This cover closes the electronics on the back of a walking exoskeleton. Sixty a year, indoors, wiped with a damp cloth, and leaned against chair backs.

Measured from the back plate's rear face, with x from the middle and y above the hip axis:
- Contents fill x ±90, y 104 to 486, up to 64 mm high. They give off heat.
- The cover rests on M4 posts 17 mm high at (±215, 65), (±176, 185), (±162, 257), (±157, 335), (±161, 424) and (±121, 529).
- Handle sockets stand outboard of x = 180 for y 80 to 170, and outboard of x = 150 for y 445 to 508; the upper ones' inner corners reach down to (±171, 440).
- A crossbeam lies along the lower edge: x ±150, up to y = 57. Its lid reaches y = 57.5 and stands 23 mm high.
- Two rails, 8 mm thick, enter at the lower end at x = ±102 and are about 37 mm high there. They run up to (±121, 529), where their tips are the posts.
- It carries five M16 cable sockets, and a stop button and a switch for 22 mm holes, which no chair may press.
- Total height: 90 mm at most.

At sixty a year a cover nearly half a metre high doesn't justify an injection mould. ABS sheet, vacuum-formed over one raised tool, does the job. 2.5 mm sheet draws down to about 1.8 mm.

The shape is a low ledge with a dome on it. The ledge lies on the posts and takes the twelve screws; its edge steps inward round the handle sockets. A straight lower edge at y = 57.7 would pass the crossbeam's lid with only 0.2 mm, which formed sheet can't hold. So between x = ±155 the edge steps up to y = 59, and passes the lid with 1.5 mm. Towards its ends it stays at y = 57.7, as the wall would otherwise run into the lowest posts. The dome is 256 mm wide inside at its foot and stands about 73 mm off the plate, which clears the contents. Its walls lean 6 degrees and the ledge's edge 3 degrees, so the sheet comes off the tool, and the dome's top edge is well rounded so that it doesn't thin there.

After trimming, a router cuts two 11 mm notches for the rails. The other holes are drilled in a jig: sockets at the sides and lower end, button and switch on the top end away from the chair, and 52 vents of 5 mm in the back.

The part in build123d (millimetres):

```python
"""Rear cover. x runs to the wearer's right, y up from the hip axis, and z to the rear from 1 mm behind the back plate's rear face."""

import math
from build123d import *

LEFT, RIGHT = 1, -1
SIDE = {LEFT: "left", RIGHT: "right"}
PLATE_Y, PLATE_T = 161, 3  # front of the back plate behind the hip axis
ARM_RISE = 10  # slope in degrees from the hip axis up to the crossbeam, where the rails start


def polar(r, angle, centre=(0, 0)):
    return centre[0] + r * math.cos(math.radians(angle)), centre[1] + r * math.sin(math.radians(angle))


def about_y(half):
    return [*half, *((-x, y, *rest) for x, y, *rest in reversed(half) if x)]


EDGE_SCREWS = about_y([(215, 65), (176, 185), (162, 257), (157, 335), (161, 424), (121, 529)])
CARRIER_AT = about_y([(46, 150)])
COVER_T, LEDGE_H, DOME_H, DOME_HALF, DOME_Y, DOME_DRAFT = 1.8, 16, 70, 128, (84, 514), 6
COVER_CORNERS = about_y([(157, 59, 12), (163, 57.7, 12),  # the lower edge steps up past the crossbeam's lid
                         (227, 57.7, 4), (221, 76, 5), (176, 78, 8), (166, 168, 8), (190, 172, 5), (177, 205, 100), (162, 370, 500), (172.5, 435, 5),
                         (140, 445, 8), (140, 510, 8), (181, 512, 4), (160, 535, 25), (90, 544, 300)])
SWITCH_X = 40
VENTS = [(x, y) for y in (130, 142, 154, 470) for x in range(-72, 73, 12)]
BEAM_FLOOR = 6
ARM_KEY = 3
ARM_END = PLATE_Y + PLATE_T + BEAM_FLOOR + ARM_KEY
BEAM_Y = round(ARM_END * math.sin(math.radians(ARM_RISE)))
RAIL_FOOT, RAIL_TIP = (100, BEAM_Y), EDGE_SCREWS[5]
RAIL_LENGTH = math.dist(RAIL_FOOT, RAIL_TIP)
RAIL_T = 8


def on_rails(*places):
    """Points so far up each rail, in the back plate's frame."""
    return about_y([tuple(a + (b - a) * up / RAIL_LENGTH for a, b in zip(RAIL_FOOT, RAIL_TIP)) for up in places])


def tangents(wheels):
    """Start, end and heading of each straight run from wheel to wheel."""
    runs = []
    for a, b in zip(wheels, wheels[1:]):
        heading = math.degrees(math.atan2(b[1] - a[1], b[0] - a[0]) - math.asin(max(-1, min(1, (b[2] - a[2]) / math.dist(a[:2], b[:2])))))
        runs.append((polar(a[2], heading - 90, a), polar(b[2], heading - 90, b), heading))
    return runs


def wrap(before, after, r):
    return (after - before) % 360 if r > 0 else -((before - after) % 360)


def track(wheels, closed=True, inset=0):
    """Lines and arcs along the wheels, moved left by inset."""
    wheels = [(x, y, r - inset) for x, y, r in wheels]
    runs, edges = tangents(wheels + wheels[:1] * closed), []
    for k, (start, end, heading) in enumerate(runs):
        r = wheels[k][2]
        if abs(r) > 1e-6 and (k or closed):
            _, last, before = runs[k - 1]
            edges.append(Edge.make_three_point_arc(last, polar(r, before - 90 + wrap(before, heading, r) / 2, wheels[k]), start))
        if math.dist(start, end) > 1e-5:
            edges.append(Edge.make_line(start, end))
    return edges


def rounds(corners):
    """The wheels that round the corners (x, y, radius) of a polygon."""
    wheels = []
    for k, (x, y, *radius) in enumerate(corners):
        before, after = corners[k - 1], corners[(k + 1) % len(corners)]
        heading = math.degrees(math.atan2(y - before[1], x - before[0]))
        turn = (math.degrees(math.atan2(after[1] - y, after[0] - x)) - heading + 180) % 360 - 180
        r = math.copysign(radius[0] if radius else 0, turn)
        wheel = (*polar(r / math.cos(math.radians(turn / 2)), heading + 90 + turn / 2, (x, y)), r)
        if all(math.dist(wheel, other) > 1e-6 for other in wheels):
            wheels.append(wheel)
    return wheels


def around(wheels, inset=0):
    return Face(Wire(track(wheels, True, inset)))


def outline(corners, inset=0):
    return around(rounds(corners), inset)


def slot(a, b, width):
    return around([(*a, width / 2), (*b, width / 2)])


def discs(points, d):
    return [Face(Wire.make_circle(d / 2, Plane((*point, 0)))) for point in points]


def disc(d, centre=(0, 0)):
    return discs([centre], d)[0]


def pad(sketch, start, end, plane=Plane.XY, mode=Mode.ADD):
    faces = sketch if isinstance(sketch, list) else [sketch]
    return extrude([plane.offset(start) * face for face in faces], amount=end - start, dir=plane.z_dir, mode=mode)


def cut(sketch, start, end, plane=Plane.XY):
    pad(sketch, start, end, plane, Mode.SUBTRACT)


def dome_section(z, grow):
    inset = (z - LEDGE_H) * math.tan(math.radians(DOME_DRAFT)) - grow / math.cos(math.radians(DOME_DRAFT))
    return Pos(Z=z) * outline(about_y([(DOME_HALF, DOME_Y[0], 36), (DOME_HALF, DOME_Y[1], 60)]), inset)


def rear_cover_form(grow, foot=0):
    """The forming tool's shape, grown by the sheet's thickness for the outside."""
    with BuildPart() as form:
        loft([Pos(Z=z) * outline(COVER_CORNERS, COVER_T - grow + z * math.tan(math.radians(3))) for z in (foot, LEDGE_H + grow)], ruled=True)
        if grow:
            fillet(form.edges().group_by(Axis.Z)[-1], 1.7)
        loft([dome_section(z, grow) for z in (LEDGE_H - 1, DOME_H + grow)], ruled=True)
        fillet(form.edges().group_by(Axis.Z)[-1], 16 + grow)
    return form.part


def dome_wall(x, y, way):
    """A place on the outside of the dome's wall, which faces the way given; z points outward."""
    normal = Vector(*way, math.tan(math.radians(DOME_DRAFT))).normalized()
    inside = Vector(x, y, LEDGE_H + 22) - Vector(*way) * 22 * math.tan(math.radians(DOME_DRAFT))
    return Plane(inside + normal * COVER_T, x_dir=(-way[1], way[0], 0), z_dir=normal)


LEG_PORT = {side: dome_wall(-side * DOME_HALF, 165, (-side, 0)) for side in SIDE}
HIP_PORT = {side: dome_wall(-side * CARRIER_AT[0][0], DOME_Y[0], (0, -1)) for side in SIDE}
PENDANT_PORT = dome_wall(0, DOME_Y[0], (0, -1))
STOP_PORT, SWITCH_PORT = (dome_wall(x, DOME_Y[1], (0, 1)) for x in (SWITCH_X, -SWITCH_X))  # on top, where no chair presses them
RAIL_NOTCH_H = 39
PORTS, PORT_D, BUTTON_HOLE, VENT_D, COVER_HOLE = [*LEG_PORT.values(), *HIP_PORT.values(), PENDANT_PORT], 16.5, 22.5, 5, 5


def rail_notches():
    return [slot(a, b, RAIL_T + 3) for a, b in zip(on_rails(22), on_rails(64))]


with BuildPart() as cover:
    add(rear_cover_form(COVER_T))
    add(rear_cover_form(0, -1), mode=Mode.SUBTRACT)
    cut(rail_notches(), 0, RAIL_NOTCH_H)
    cut(discs(VENTS, VENT_D), DOME_H - 5, DOME_H + 5)
    cut(discs(EDGE_SCREWS, COVER_HOLE), LEDGE_H, LEDGE_H + COVER_T)
    for port in PORTS:
        cut(disc(PORT_D), -5, 1, port)
    for port in (STOP_PORT, SWITCH_PORT):
        cut(disc(BUTTON_HOLE), -5, 1, port)

result = cover.part
```
